Between a solar car's motor and its rear axle, this idler on a 2 mm countershaft slows the drive twice, by 4.44 and then by 2.5. Sideways positions count leftward from the car's middle: the motor's 9-tooth pinion, with a profile shift of 0.4 module, lies at 4 to 9.5 mm, 12.4 mm from the countershaft, and the axle's 40-tooth gear at 3.8 to 5.8 mm, 14 mm from it, with a 4.5 mm hub out to 9.6 mm; all teeth are module 0.5, 20 degrees. A wall at 10.1 mm has to back the part while its shaft is pressed in, then leave 0.5 mm of float, and a roof is 11.1 mm above. It turns at 1,125 rpm, sees 2.2 mN m at stall, must mesh loosely, and is needed 2,000 times a year.

Two gears moulded as one can't slip on each other, so the shaft carries no torque and can be plain wire. The ratios and centres give 40 and 16 teeth.

The large gear is 2 mm wide, at 7 to 9 mm, within the pinion's length. Its tips pass the axle gear's hub by 1.25 mm and the roof by 0.6 mm. The small one runs on for 4.5 mm, from 7 to 2.5 mm, and so overlaps the axle gear by more than 1 mm at each side. A hub only 0.6 mm long reaches toward the wall, which takes the thrust of pressing.

The material is acetal, which runs dry. The large teeth are thinned by 0.1 mm and the small ones by 0.06 mm for easy backlash. The bore is 1.92 mm over 7.1 mm of length, less its lead-ins, which keeps the gear square on its shaft.

The model, in FreeCAD:

```python
"""Compound gear. z = 0 is the hub's end, 9.6 mm left of the car's middle, and +z runs to the right."""

from math import acos, cos, pi, radians, sin, sqrt, tan
import FreeCAD as App
import Part
from FreeCAD import Vector

WALL = 0.9
NECK_HALF = 11
SHAFT_D = 2
PRESS = 0.08
LEAD_IN = 0.3
END_FLOAT = 0.5
MODULE, PRESSURE_ANGLE, DEDENDUM = 0.5, 20, 1.4
PINION_THINNING, GEAR_THINNING = 0.06, 0.1  # the pinion runs freely, with a contact ratio over 1, at centres from 12.26 to 12.62
GEAR_TEETH, SMALL_TEETH = 40, 16
GEAR_FACE, SMALL_FACE, GEAR_HUB_D = 2, 4.5, 4.5
GEAR_RECESS, GEAR_RECESS_D = 0.7, 16
COMPOUND_Y = 9
HUB_Y = NECK_HALF - WALL - END_FLOAT  # the hub ends this float short of the wall, which backs it, with an anvil behind, while the shaft is pressed in
COMPOUND_HUB = HUB_Y - COMPOUND_Y


def gear_section(teeth, shift=0, addendum=1, thinning=GEAR_THINNING):
    """Involute teeth, the first on +x."""
    angle, pitch_r = radians(PRESSURE_ANGLE), MODULE * teeth / 2
    base_r, tip_r, root_r = pitch_r * cos(angle), pitch_r + MODULE * (addendum + shift), pitch_r + MODULE * (shift - DEDENDUM)
    thickness = MODULE * (pi / 2 + 2 * shift * tan(angle)) - thinning

    def polar(r, a):
        return Vector(r * cos(a), r * sin(a), 0)

    def flank(r, side, turn=0):
        roll = acos(min(base_r / r, 1))
        a = turn + side * (thickness / 2 / pitch_r + tan(angle) - angle - tan(roll) + roll)
        return polar(r, a)

    foot_r = max(base_r, root_r)
    radii = [foot_r + (tip_r - foot_r) * (k / 5) ** 1.5 for k in range(6)]
    pitch = 2 * pi / teeth
    edges = []
    for k in range(teeth):
        turn = k * pitch
        rise, fall = Part.BSplineCurve(), Part.BSplineCurve()
        rise.interpolate([flank(r, -1, turn) for r in radii])
        fall.interpolate([flank(r, 1, turn) for r in reversed(radii)])
        if foot_r > root_r:
            edges.append(Part.LineSegment(flank(root_r, -1, turn), flank(foot_r, -1, turn)).toShape())
        edges.append(rise.toShape())
        edges.append(Part.Arc(flank(tip_r, -1, turn), polar(tip_r, turn), flank(tip_r, 1, turn)).toShape())
        edges.append(fall.toShape())
        if foot_r > root_r:
            edges.append(Part.LineSegment(flank(foot_r, 1, turn), flank(root_r, 1, turn)).toShape())
        edges.append(Part.Arc(flank(root_r, 1, turn), polar(root_r, turn + pitch / 2), flank(root_r, -1, turn + pitch)).toShape())
    return Part.Face(Part.Wire(edges))


def press_bore(shaft_d, length, press=PRESS):
    """Half of a press bore along z, with a lead-in at each end; it is revolved."""
    r = (shaft_d - press) / 2
    points = [(0, 0), (r + LEAD_IN, 0), (r, LEAD_IN), (r, length - LEAD_IN), (r + LEAD_IN, length), (0, length), (0, 0)]
    return Part.Face(Part.makePolygon([Vector(x, 0, z) for x, z in points]))


def gear_recess(face=0):
    """The section of the recess between hub and rim; it is revolved."""
    inner, outer, top = GEAR_HUB_D / 2, GEAR_RECESS_D / 2, face + GEAR_RECESS
    r = GEAR_RECESS / 2
    d = r * (1 - sqrt(0.5))
    a, b = Vector(inner, 0, face), Vector(outer, 0, face)
    c, e = Vector(outer, 0, top - r), Vector(outer - r, 0, top)
    f, g = Vector(inner + r, 0, top), Vector(inner, 0, top - r)
    curves = [
        Part.LineSegment(a, b),
        Part.LineSegment(b, c),
        Part.Arc(c, Vector(outer - d, 0, top - d), e),
        Part.LineSegment(e, f),
        Part.Arc(f, Vector(inner + d, 0, top - d), g),
        Part.LineSegment(g, a),
    ]
    return Part.Face(Part.Wire([curve.toShape() for curve in curves]))


def revolved(section):
    return section.revolve(Vector(0, 0, 0), Vector(0, 0, 1), 360)


wheel = gear_section(GEAR_TEETH).extrude(Vector(0, 0, GEAR_FACE))
wheel.translate(Vector(0, 0, COMPOUND_HUB))
pinion = gear_section(SMALL_TEETH, thinning=PINION_THINNING).extrude(Vector(0, 0, SMALL_FACE))
pinion.translate(Vector(0, 0, COMPOUND_HUB + GEAR_FACE))
hub = Part.makeCylinder(GEAR_HUB_D / 2, COMPOUND_HUB)

gear = wheel.fuse(pinion).fuse(hub)
gear = gear.cut(revolved(gear_recess(COMPOUND_HUB)))
gear = gear.cut(revolved(press_bore(SHAFT_D, COMPOUND_HUB + GEAR_FACE + SMALL_FACE)))

result = gear.removeSplitter()
Part.show(result)
```
